Owners must see at a glance that their robot's camera is on. This piece spreads the light of six LEDs into an even ring round the lens, and of two more into small lamps at the upper corners. Depths count back from the front of the camera's housing, on the lens axis. The housing has an opening of 16.2 mm on the axis and two of 1.8 mm, at 7.3 mm to each side and 7.1 mm up. Their back edge is at 2.4 mm. Behind it is a U-shaped room, 9.6 mm in radius below the axis and with a flat top 8.8 mm above it. The LED board's front is at 9.2 mm, and needs support there. A black tube round the lens, 11.4 mm across, passes through the middle. The piece goes in from behind; 2,000 are made a year.

One moulding in diffusing acrylic can light all three places. A ring 16 mm across and two pins of 1.6 mm stand on a common flange and fill the housing's openings to the front. The flange, 1.2 mm thick, follows the U-shaped room with 0.15 mm of play. It stops against the back of the openings, which sets the ring flush. An 11.5 mm bore takes the black tube and leaves a lit band 2.25 mm wide.

LEDs right behind the ring would show as six dots. Six posts of 1.3 mm therefore hold the board 5.6 mm behind the flange, so that the light of neighbouring LEDs overlaps before it reaches the acrylic. How even the glow is must be tested. The posts stand about 8.5 mm from the axis, at the flange's edge, almost wholly outside the lit band.

The mould parts in the flange and is gated on its straight edge, which the housing hides.

The model, in FreeCAD:

```python
"""Light ring. z = 0 is its front."""

import math
import FreeCAD as App
import Part
from FreeCAD import Vector

LEFT, RIGHT = 1, -1
SIDES = (LEFT, RIGHT)


def tan(degrees):
    return math.tan(math.radians(degrees))


HOUSING_R = 11.1
HOUSING_WALL = 1.5
FACE_TOP = 9.1
FRONT_DEPTH = 2.4
LIGHT_D = 16
BAFFLE_D = 11.4
LAMP_D = 1.6
LAMPS = [(side * 7.3, 7.1) for side in SIDES]
LIGHT_BOARD_DEPTH = 9.2


def bosses(places, diameter, top, height, way=1):
    """Round bosses whose free ends lie at top, and which widen toward their roots; way -1 hangs them."""
    return [
        Part.makeCone(diameter / 2, diameter / 2 + height * tan(0.6), height, Vector(x, y, top), Vector(0, 0, -way))
        for x, y in places
    ]


def u_outline(radius, top, corner=0.5, z=0):
    """The camera's U: round below the lens, square above."""
    side = radius - corner
    shoulder = top - corner
    bend = corner * math.sqrt(0.5)
    edges = [
        Part.Arc(Vector(-radius, 0, z), Vector(0, -radius, z), Vector(radius, 0, z)),
        Part.LineSegment(Vector(radius, 0, z), Vector(radius, shoulder, z)),
        Part.Arc(Vector(radius, shoulder, z), Vector(side + bend, shoulder + bend, z), Vector(side, top, z)),
        Part.LineSegment(Vector(side, top, z), Vector(-side, top, z)),
        Part.Arc(Vector(-side, top, z), Vector(-side - bend, shoulder + bend, z), Vector(-radius, shoulder, z)),
        Part.LineSegment(Vector(-radius, shoulder, z), Vector(-radius, 0, z)),
    ]
    return Part.Face(Part.Wire([edge.toShape() for edge in edges]))


FACE_R = HOUSING_R - HOUSING_WALL
ROOM_TOP = FACE_TOP - 0.3
LIGHT_POSTS = [(-8.5, 0), (8.5, 0), (-4, 7.6), (4, 7.6), (-4.3, -7.3), (4.3, -7.3)]
LIGHT_FLANGE_T = 1.2

flange = u_outline(FACE_R - 0.15, ROOM_TOP - 0.15, z=-FRONT_DEPTH).extrude(Vector(0, 0, -LIGHT_FLANGE_T))
parts = [Part.makeCylinder(LIGHT_D / 2, FRONT_DEPTH, Vector(0, 0, -FRONT_DEPTH))]
for x, y in LAMPS:
    parts.append(Part.makeCylinder(LAMP_D / 2, FRONT_DEPTH, Vector(x, y, -FRONT_DEPTH)))
parts += bosses(LIGHT_POSTS, 1.3, -LIGHT_BOARD_DEPTH, LIGHT_BOARD_DEPTH - FRONT_DEPTH - 0.5, way=-1)  # hold the LEDs back, for an even glow
ring = flange.multiFuse(parts)
ring = ring.cut(Part.makeCylinder(BAFFLE_D / 2 + 0.05, LIGHT_BOARD_DEPTH + 1, Vector(0, 0, -LIGHT_BOARD_DEPTH)))

result = ring.removeSplitter()
Part.show(result)
```
